- The lower end of a centrifuge's upright motor. It holds the bearing that carries the rotor's weight and centres the motor's housing.
- Datum: the axis, at the top of the mounting plate; z up.
- Mounting plate: 8 mm thick below z 0, with a bore of 70.4 mm.
- Housing: stands at z 12, outside 140 mm, bore 116.
- Four M5 screws rise through the plate into the housing, at radius 65.
- Bearing: 6204 (47 mm outside, 14 wide), its lower face at z −6, put in from above.
- Brake: 70 mm across, seats at z −12, three M4 screws from below at radius 29.
- Windings begin at z 17.
- Load: 17 kg of rotor plus 180 N of bearing preload, downward; about 230 N sideways, turning at 4,500 rpm.
- 200 a year.

Everything here is round, and one relation matters: the bearing must run true to the housing. I turn the piece from 6061 bar. The boss comes first; then the bearing seat and the spigot are cut in one chucking, so no re-clamping error comes between them.

The weight and preload come to about 350 N. They rest on a shoulder 3 mm wide under the bearing's outer ring. The ring's 1 mm corner leaves 2 mm of that in contact, at 1.3 MPa, which is little for 6061. The bore below it is 41 mm, which leaves the shaft free.

The sideways load turns with the rotor, so it would make a loose outer ring creep round and wear the aluminium. With 0.036 mm of play, the most that a seat of 47 H7 (0 to +0.025 mm) gives a ring up to 0.011 mm under size, it could creep half a metre a minute at 4,500 rpm. A light press fit alone would slacken as the aluminium warms. So I bore the seat to 47 H7 and have the ring bonded in with bearing retaining compound, which fills the play and leaves the ring at most 0.018 mm off the seat's axis. The 230 N press on the film with about 0.35 MPa, which is little for it. Seat and ring are degreased, the compound goes on thinly, clear of the balls, and it cures before the motor first turns. Heat frees the ring when the bearing is changed.

The spigot rises 3 mm into the housing with 0.02 mm of play on the radius. It stops at z 15, 2 mm short of the windings.

The boss is 70 mm across. It centres in the mounting plate, passes through and offers its end to the brake. The brake's threads are 11 mm deep and lie between seat and outside, with 3.5 mm of metal inward and 4 mm outward.

CAD program (OpenSCAD, mm):

```openscad
// Lower shield.

$fn = 192;

CLEAR_5 = 5.5;  // clearance hole
MOTOR_R = 70;
STATOR_R = 60;
BOSS_R = 35;
SHIELD_T = 12;
TIE_R = 65;
BRAKE_R = 29;
LOWER_BEARING_Z = -6;
BRAKE_THREAD = 11;
eps = 0.01;

CROSS = [45, 135, 225, 315];
BRAKE_ANGLES = [30, 150, 270];
LOWER_SHIELD = [
    [20.5, -12],
    [BOSS_R - 0.5, -12],
    [BOSS_R, -11.5],
    [BOSS_R, 0],
    [MOTOR_R, 0],
    [MOTOR_R, SHIELD_T],
    [STATOR_R - 2.02, SHIELD_T],
    [STATOR_R - 2.02, SHIELD_T + 2.5],
    [STATOR_R - 2.5, SHIELD_T + 3],
    [24, SHIELD_T + 3],
    [23.5, SHIELD_T + 2.5],
    [23.5, LOWER_BEARING_Z],
    [20.5, LOWER_BEARING_Z]
];

// Places its children on a circle, at the given angles.
module ring(radius, angles, z = 0) {
    for (a = angles)
        rotate(a)
            translate([radius, 0, z])
                children();
}

difference() {
    // seat for a 6204, bored 47 H7; the outer ring is bonded in
    rotate_extrude()
        polygon(LOWER_SHIELD);

    ring(TIE_R, CROSS, -eps)
        cylinder(d = CLEAR_5, h = SHIELD_T + 2 * eps);

    ring(BRAKE_R, BRAKE_ANGLES, -12 - eps)
        cylinder(d = 4, h = BRAKE_THREAD + eps);
}
```
